- Needed: 400 a year, two for each fork carriage.
- Purpose: joins the carriage's two cross beams to the rollers that run in the truck's mast.
- Datum: middle of the fork shanks (y, rearward) and forks' underside (z), in mm.
- Lower beam: rear face y 182, from z 220 to 258, accessible above and below.
- Top beam: rear face y 162, from z 586 to 636, accessible from above.
- Two rollers, 88.4 diameter, at y 252, z 210 and 770. Each comes on a weld-on hub with a stub 45 diameter and 13 long.
- Mast profile: its front flange, 23 thick, passes between the rollers and the lower beam's rear face.
- Each roller loads the plate along y with 13.4 kN, and up to 22.4 kN, the mast's limit, when the load is shifted aside.
- Two leads of 5 mm climb the plate's flat side between the beams.

The plate passes roller forces of up to 22.4 kN into two beams at different depths. One flat profile does that without joints, so I laser cut it from 25 mm S355, bevel the edges that meet the beams so that they weld through, and bore the hub seats. The bevels are not drawn. Where the mast's flange passes behind the lower beam, the weld's fillet stays at 4 mm.

Each seat is a 45 mm through bore. The 13 mm stub fills half the thickness, which leaves room to weld the hub from the back as well as the front. The plate reaches 36 mm from the hub's axis, so 13.5 mm of steel surrounds the bore.

A butt against the beams' rear faces alone would give short welds. Gussets therefore reach 42 mm above and below the lower beam and 22 mm over the top beam, ending in toes 8 mm high. A slot of 38 mm for the beam of 38 mm, with the top gusset's foot level with its beam, would leave a laser-cut plate no room to slide on from the rear. The slot between the lower gussets is therefore 39 mm high, from z 219.5 to 258.5, and the foot lies at z 636.5. That leaves 0.5 mm at each face, which the welds bridge. Between the beams the plate narrows to 64 mm, with large radii into both ends. Four M4 threads take the clips for the leads. The same piece serves both sides.

The part in FreeCAD (millimetres):

```python
"""Mast plate."""

import math

import FreeCAD as App
import Part
from FreeCAD import Vector

PITCH = {3: 0.5, 4: 0.7, 5: 0.8, 6: 1, 8: 1.25, 10: 1.5, 12: 1.75}  # ISO 261 coarse
CORE = {3: 2.5, 4: 3.3, 5: 4.2, 6: 5, 8: 6.8, 10: 8.5, 12: 10.2}  # tap drills
TAP_DEPTH = {3: 8, 4: 9, 5: 11, 6: 12, 8: 16, 12: 24}  # of blind threads
BEAM_BACK = 162
LOW_BACK = 182
TOP_HIGH = 636
LOW_MID = (220, 258)
MAST_T = 25
MAST_TOE, MAST_NOSE = 140, 8  # gussets reach round the lower beam and over the top beam: where they end, and their height there
MAST_PLAY = 0.5  # between each gusset and its beam, so that the laser-cut plate slides on from the rear
MAST_WAIST, MAST_EYE = (226, 320, 470), 36  # rear edge between the beams: depth, from, to; the plate round a hub
ROLLER_Z = (210, 770)
ROLLER_Y = LOW_BACK + 70  # leaves 25.8 for the mast profile's flange
HUB = (45, 13)
LEAD_D = 5  # leads of the forks and the lift
CLIP_ARM = LEAD_D / 2 + 8  # a cable's axis from the screw
RISERS_Y, RISER_CLIPS_Z = (172, 196), (345, 540)  # on the left mast plate: the lift's lead and the camera's
MAST_CLIPS = [(y + CLIP_ARM, z) for y in RISERS_Y for z in RISER_CLIPS_Z]
RIGHT = Vector(1, 0, 0)


def drilled(shape, points, way, d, depth):
    for p in points:
        shape = shape.cut(Part.makeCylinder(d / 2, depth, p, way * -1))
    return shape


def tapped(shape, points, way, d, depth=None):
    """Blind threads, with two pitches of the tap drill's hole below them."""
    depth = depth or TAP_DEPTH[d]
    shape = drilled(shape, points, way, d, depth)
    return drilled(shape, points, way, CORE[d], depth + 2 * PITCH[d])


def outline(corners):
    """A polygon on the YZ plane; a corner's third number is its radius."""
    points = [Vector(0, c[0], c[1]) for c in corners]
    bends = []  # each corner's start, middle and end
    for i, corner in enumerate(corners):
        p = points[i]
        if len(corner) == 2:
            bends.append((p, None, p))
            continue
        radius = corner[2]
        to_last = (points[i - 1] - p).normalize()
        to_next = (points[(i + 1) % len(points)] - p).normalize()
        half = to_last.getAngle(to_next) / 2
        reach = radius / math.tan(half)
        middle = p + (to_last + to_next).normalize() * (radius / math.sin(half) - radius)
        bends.append((p + to_last * reach, middle, p + to_next * reach))
    edges = []
    for i, (start, middle, end) in enumerate(bends):
        edges.append(Part.makeLine(bends[i - 1][2], start))
        if middle is not None:
            edges.append(Part.Arc(start, middle, end).toShape())
    return Part.Face(Part.Wire(edges))


(low, high), (waist, knee, hip) = ROLLER_Z, MAST_WAIST
under, over, top = LOW_MID[0] - MAST_PLAY, LOW_MID[1] + MAST_PLAY, TOP_HIGH + MAST_PLAY
front, back, r = ROLLER_Y - MAST_EYE, ROLLER_Y + MAST_EYE, MAST_EYE - 2
foot = [(MAST_TOE, over + MAST_NOSE), (MAST_TOE, over), (LOW_BACK, over), (LOW_BACK, under), (MAST_TOE, under), (MAST_TOE, under - MAST_NOSE), (front, low - MAST_EYE, r), (back, low - MAST_EYE, r), (back, low + MAST_EYE / 2, r)]
head = [(back, high - MAST_EYE, 100), (back, high + MAST_EYE, r), (front + MAST_EYE / 4, high + MAST_EYE, r), (MAST_TOE, top + MAST_NOSE), (MAST_TOE, top), (BEAM_BACK, top)]
plate = outline([*foot, (waist, knee, 60), (waist, hip, 100), *head, (BEAM_BACK, knee, 60)]).extrude(RIGHT * MAST_T)
plate = drilled(plate, [Vector(MAST_T, ROLLER_Y, z) for z in ROLLER_Z], RIGHT, HUB[0], MAST_T)
plate = tapped(plate, [Vector(MAST_T, y, z) for y, z in MAST_CLIPS], RIGHT, 4)

result = plate
Part.show(result)
```
